Two TO-220 devices share one of these between their metal tabs and an aluminium heat sink. It must carry 4.5 W from each with no more than 25 K across it, and insulate them from the metal.

Take the centre of the 6 mm spacer between the devices as datum. Each device covers x −11 to 4.6 and 10 mm in y, centred at y ±10; its leads turn up at x 8.6. The pad lies in a pocket from x −13.6 to 9.4 and y ±17.2, corners R3.2, round a 6.2 mm island under the spacer. From pocket floor to device is 1.6 mm, but case tolerances move that by 0.2 either way. The board above presses the devices down, and it shouldn't be bent by the force. 60,000 a year.

The gap varies from 1.4 to 1.8 mm, so the pad must be thick and soft. At 2 mm it is squeezed 20% nominally and 10 to 30% at the limits, and never loses contact. I choose ceramic-filled silicone of 3 W/m K. Through 1.6 mm and the 145 mm² of a device's flat back, that is 1.6 / (3 x 0.145) = 3.7 K/W, or 17 K at 4.5 W. At the widest gap it is 19 K.

The outline is plain, so a steel-rule die cuts it from sheet. It leaves 0.2 mm to the pocket all round and a 6.6 mm hole round the island, so the spacer seats on metal and not on silicone. One piece serves both devices. It reaches 2 mm or more past their outer edges and runs under the bent leads, which keeps a creepage path to the sink.

The model, in build123d:

```python
"""Thermal pad."""

from build123d import *

GAP = 0.2
PAD_SIDES = (-13.4, 9.2, -17, 17)
PAD_R = 3
PAD_T = 2
ISLAND_D = 6.2


def panel(x0, x1, y0, y1, radius=0):
    """A rectangle by its sides."""
    with BuildSketch() as s:
        with Locations(((x0 + x1) / 2, (y0 + y1) / 2)):
            RectangleRounded(x1 - x0, y1 - y0, radius) if radius else Rectangle(x1 - x0, y1 - y0)
    return s.sketch


def pad_outline(sides, radius, hole):
    """A thermal pad, or its pocket round the island on which the spacer stands."""
    with BuildSketch() as s:
        add(panel(*sides, radius))
        Circle(hole / 2, mode=Mode.SUBTRACT)
    return s.sketch


with BuildPart() as p:
    with BuildSketch():
        add(pad_outline(PAD_SIDES, PAD_R, ISLAND_D + 2 * GAP))
    extrude(amount=PAD_T)

result = p.part
```
